The torch's hose pack ends on a swivel in the robot's hollow wrist. The swivel's rear tube must stand still while the spindle round it turns; something has to hold it to the wrist housing.

Datum: the spindle's axis and the housing's rear face. The tube, 44 mm inside and 48 mm outside, stands 5 mm out of that face. In its wall is a window, 12.2 mm wide, open from 0.1 mm below the face to 2.1 mm out. The hose pack fills the tube's bore, so nothing may reach in. The spindle's end turns 1 mm below the face.

The housing has two M4 threads, 9 mm deep, 50 mm from the axis and 14 mm to each side of the window's middle. Its flat face ends at 59 mm radius. The pack can twist the tube with 2 N·m. Allow for spatter. 300 a year.

A window 2.2 mm high, right at the housing's face, asks for a flat tongue that lies on that face. The part is therefore one piece of 1.5 mm S235, laser-cut, with no bend.

The tongue is 11.8 mm wide, 0.2 mm clear in the window on each side before it is painted. Its tip ends at 22 mm radius, level with the tube's bore. The 4.5 mm holes let the plate shift 0.25 mm on its screws, so it is drawn outward while they are tightened; it then holds the wall without touching the hose pack. Being flat, it also stays 1 mm off the turning spindle.

At the tube's wall 2 N·m makes 2 / 0.023 = 87 N. The tongue keeps its 11.8 mm width out to 30 mm radius, where the stress is 87 × 7 / (1.5 × 11.8² / 6) = 17 MPa, which is low. From there it widens to 40 mm for the two screws, and it ends at 56 mm, inside the flat face.

It is tumbled and painted, and the paint sets the sheet. With 0.08 mm on each face, a tongue of 2 mm sheet would be 2.16 mm thick and would not go in, for the window ends 2.1 mm out. One of 1.5 mm sheet is 1.66 mm thick when painted, and 11.96 mm wide: it has 0.4 mm to spare in height and 0.12 mm on each side.

The part in build123d (millimetres):

```python
"""Swivel anchor. Its tongue enters a window in the swivel's tube, and keeps it from turning with the spindle."""

from collections import namedtuple
from build123d import *

Holes = namedtuple("Holes", "face spots kind size depth sink", defaults=(0,))
X, Y, Z = Vector(1, 0, 0), Vector(0, 1, 0), Vector(0, 0, 1)


def face(origin, normal, x_dir=None):
    return Plane(origin, x_dir or (Y if abs(Vector(normal).X) > 0.99 else X), normal)


def level(z, x=0, y=0):
    return face((x, y, z), Z)


def grid(xs, ys):
    return [(x, y) for x in xs for y in ys]


ANCHOR_SHEET = 1.5  # 1.66 when painted: the window ends 2.1 out
CLEAR = {3: 3.4, 4: 4.5, 5: 5.5, 6: 6.6, 8: 9, 10: 11, 12: 13.5, 14: 15.5, 16: 18}
WRIST_REAR = 46
ANCHOR_TAPS = Holes(face((WRIST_REAR, 0, 0), -X, -Z), grid((50,), (-14, 14)), "tap", 4, 9)
SWIVEL_TUBE = (44, 48)
ANCHOR_TONGUE = 11.8  # 11.96 when painted, in a window of 12.2


def figure(corners):
    """A closed outline through (x, y) corners; a third number rounds that corner."""
    with BuildSketch() as sketch:
        with BuildLine():
            Polyline([c[:2] for c in corners], close=True)
        make_face()
        for x, y, r in (c for c in corners if len(c) > 2):
            fillet(sketch.vertices().sort_by_distance((x, y, 0))[0], r)
    return upward(sketch.face())


def upward(outline):
    return outline if outline.normal_at().Z > 0 else -outline


def disc(r, x=0, y=0):
    return Face(Wire.make_circle(r, level(0, x, y)))


def pad(outline, plane, high, taper=0, edge=0, mode=Mode.ADD):
    """Extrudes an outline from a plane, with draft, and rounds its far edge."""
    with BuildPart() as part:
        extrude(plane * outline, high, taper=taper)
        if edge:
            fillet(part.faces().sort_by(Axis(plane.origin, plane.z_dir))[-1].outer_wire().edges(), edge)
    return add(part.part, mode=mode)


def plate(outline, thick, *holes, plane=Plane.XY):
    """A flat plate with round holes: (diameter, spots)."""
    pad(outline.cut(*[disc(d / 2, x, y) for d, spots in holes for x, y in spots]).face() if holes else outline, plane, thick)


half = [(SWIVEL_TUBE[0] / 2, ANCHOR_TONGUE / 2), (30, ANCHOR_TONGUE / 2, 4), (45, 20, 4), (56, 20, 4)]
with BuildPart() as part:
    plate(figure(half + [(x, -y, *r) for x, y, *r in half[::-1]]), ANCHOR_SHEET, (CLEAR[4], ANCHOR_TAPS.spots))

result = part.part
```
